Ten two-pole breakers, each 36 mm wide, clip side by side onto this vertical rail in an indoor distribution board, and any one of them must come off without its neighbours. Their feet fit the 35 x 7.5 mm top-hat section of IEC 60715, 1 mm thick; measured from the column's middle, the rail rests on two cross members 32 mm wide at ±196 mm, each with one M5 screw from the front whose head is 9.5 mm across. A fitter may push a screwdriver into the middle breaker with 100 N, the column should shift about 1 mm either way to line up with its copper links, and 4,000 rails are needed a year.

The standard fixes the section, so what remains is how to make it, its length and its holes. A year's need is 4,000 × 0.424 = 1,700 m, too little to justify a set of forming rolls. The rail is therefore laser cut from 1 mm galvanised DX51D sheet and folded on a narrow die, with 0.8 mm inside radii.

It is 424 mm long, so it ends flush with the outer edges of the cross members. The breakers fill ±180 mm, and the screw heads start at 191 mm, clear of the column.

The slots are 15 x 5.3 mm at 25 mm pitch. The end ones are centred at ±200 mm and take a 5 mm screw anywhere from 195 to 205 mm. With the screws at 196 mm the rail can move 1 mm either way.

Pushed with 100 N in the middle, it sees 100 × 392 / 4 over about 64 mm³, or roughly 150 MPa, even if its ends are free to tilt.

The part in OpenSCAD (millimetres):

```openscad
// DIN rail.

$fn = 96;

RAIL_L = 424;
RAIL_W = 35;
RAIL_TROUGH = 27;
RAIL_H = 7.5;
RAIL_T = 1;
RAIL_R = 0.8;
RAIL_SLOT_L = 15;
RAIL_SLOT_W = 5.3;
RAIL_SLOT_PITCH = 25;
RAIL_SLOTS = 17;

eps = 0.01;

function arc(centre, r, from, to, steps = $fn / 4) =
    [for (i = [0 : steps]) let (a = from + (to - from) * i / steps)
        centre + r * [cos(a), sin(a)]];

// An outline from its right half.
function both_sides(half) =
    concat(half, [for (i = [len(half) - 1 : -1 : 0]) [-half[i][0], half[i][1]]]);

// The section of the sheet, with inside radius RAIL_R at each bend.
module folded() {
    outer_r = RAIL_R + RAIL_T;
    low_bend = [RAIL_TROUGH / 2 - outer_r, outer_r];
    high_bend = [RAIL_TROUGH / 2 + RAIL_R, RAIL_H - outer_r];

    polygon(both_sides(concat(
        arc(low_bend, outer_r, -90, 0),
        arc(high_bend, RAIL_R, 180, 90),
        [[RAIL_W / 2, RAIL_H - RAIL_T], [RAIL_W / 2, RAIL_H]],
        arc(high_bend, outer_r, 90, 180),
        arc(low_bend, RAIL_R, 0, -90)
    )));
}

module slot(length, width) {
    hull()
        for (side = [-1, 1])
            translate([0, side * (length - width) / 2])
                circle(d = width);
}

module rail() {
    difference() {
        rotate([90, 0, 0])
            linear_extrude(height = RAIL_L, center = true)
                folded();

        for (i = [0 : RAIL_SLOTS - 1])
            translate([0, (i - (RAIL_SLOTS - 1) / 2) * RAIL_SLOT_PITCH, -eps])
                linear_extrude(height = RAIL_T + 2 * eps)
                    slot(RAIL_SLOT_L, RAIL_SLOT_W);
    }
}

rail();
```
